This gear takes the motor's drive to the hollow input of the reducer that turns a robot on its base.

Heights are from the input's shoulder, upward:

- The shoulder is 116 mm in diameter, with six M6 threads, 9.5 deep, on a 102 mm circle. A spigot of 86 mm rises from it.
- The mating pinion has 29 teeth, module 2, 20°, on a centre distance of 125 mm. Its teeth span 4 to 25 mm.
- A fixed bearing boss, 120 mm in diameter, hangs down to 17 mm; the ceiling is at 27 mm.
- The gear goes in through a 199 mm bore.
- Peak torque is 95 N m, at up to 910 rpm, both ways, in grease.
- Play in the mesh shows at the robot's hand, so the gear must run true.

Yearly need: 400.

Centre distance and pinion settle the teeth: 2 × 125 / 2 − 29 = 96. The tip diameter is then 196 mm and passes the 199 mm bore.

The tooth force is 95 / 0.096 = 990 N. Over 20 mm of shared width that is a root stress of about 55 MPa, so strength is easy. Wear decides the material: 16MnCr5, turned, hobbed and case-hardened. The 86 mm bore is ground afterwards, because it centres the teeth.

The bearing boss decides the shape. The toothed rim is 24 mm high, but only an 8 mm web at the bottom reaches the spigot. Above it a recess of 170 mm goes round the boss. M6 cap heads on the web end at 14 mm, 3 mm under the boss. The rim keeps 8.5 mm of metal under the teeth, and the recess corner is rounded 1.2 mm.

The model, in CadQuery:

```python
"""Centre gear. Its z is the height above the floor the robot stands on: the input's shoulder is at z = 256."""

import math
import cadquery as cq

LEAD = 0.5
CLEARANCE = {6: 6.6}


def polar(r, angle):
    return r * math.cos(math.radians(angle)), r * math.sin(math.radians(angle))


MODULE, TEETH, START, END = 2, 96, 256, 280
TIP_D = MODULE * (TEETH + 2)
CENTRE_WEB, CENTRE_PILOT_D, RECESS_D = 264, 86, 170
BOLT, BOLT_CIRCLE_D, BOLT_COUNT = 6, 102, 6
BACKLASH, GEAR_CORNER = 0.08, 1.2


def gear_outline(plane, m, z):
    """Involute teeth, 20 degrees, with a tooth on +x."""
    base, root, tip = m * z / 2 * math.cos(math.radians(20)), m * (z / 2 - 1.25), m * (z + 2) / 2

    def half(r):
        a = math.acos(base / max(r, base))
        return math.degrees((math.pi / 2 - BACKLASH / m) / z + math.tan(math.radians(20)) - math.radians(20) - math.tan(a) + a)

    low = max(base, root + 0.3 * m)
    radii = [low + (tip - low) * k / 4 for k in range(5)]
    pitch, foot = 360 / z, half(radii[0]) + math.degrees(0.2 * m / root)
    profile = plane.moveTo(*polar(root, -foot))
    for at in (k * pitch for k in range(z)):
        up, down = ([polar(r, at + way * half(r)) for r in radii] for way in (-1, 1))
        profile = (
            profile.lineTo(*up[0])
            .spline(up[1:], includeCurrent=True)
            .threePointArc(polar(tip, at), down[-1])
            .spline(down[-2::-1], includeCurrent=True)
            .lineTo(*polar(root, at + foot))
            .threePointArc(polar(root, at + pitch / 2), polar(root, at + pitch - foot))
        )
    return profile.close()


tip_r, pilot_r, recess_r = TIP_D / 2, CENTRE_PILOT_D / 2, RECESS_D / 2

# Web, rim and bores; the two outer cones break the ends of the teeth
blank = (
    cq.Workplane("XZ")
    .moveTo(pilot_r + LEAD, START)
    .lineTo(tip_r - LEAD, START)
    .lineTo(tip_r - LEAD + (END - START) / 2, (START + END) / 2)
    .lineTo(tip_r - LEAD, END)
    .lineTo(recess_r + LEAD, END)
    .lineTo(recess_r, END - LEAD)
    .lineTo(recess_r, CENTRE_WEB + GEAR_CORNER)
    .tangentArcPoint((recess_r - GEAR_CORNER, CENTRE_WEB), relative=False)
    .lineTo(pilot_r + LEAD, CENTRE_WEB)
    .lineTo(pilot_r, CENTRE_WEB - LEAD)
    .lineTo(pilot_r, START + LEAD)
    .close()
    .revolve(360, (0, 0, 0), (0, 1, 0))
)

teeth = gear_outline(cq.Workplane("XY", origin=(0, 0, START - 1)), MODULE, TEETH).extrude(END - START + 2)

screw_holes = (
    cq.Workplane("XY", origin=(0, 0, START - 1))
    .polarArray(BOLT_CIRCLE_D / 2, 0, 360, BOLT_COUNT)
    .circle(CLEARANCE[BOLT] / 2)
    .extrude(CENTRE_WEB - START + 2)
)

result = teeth.intersect(blank).cut(screw_holes)
```
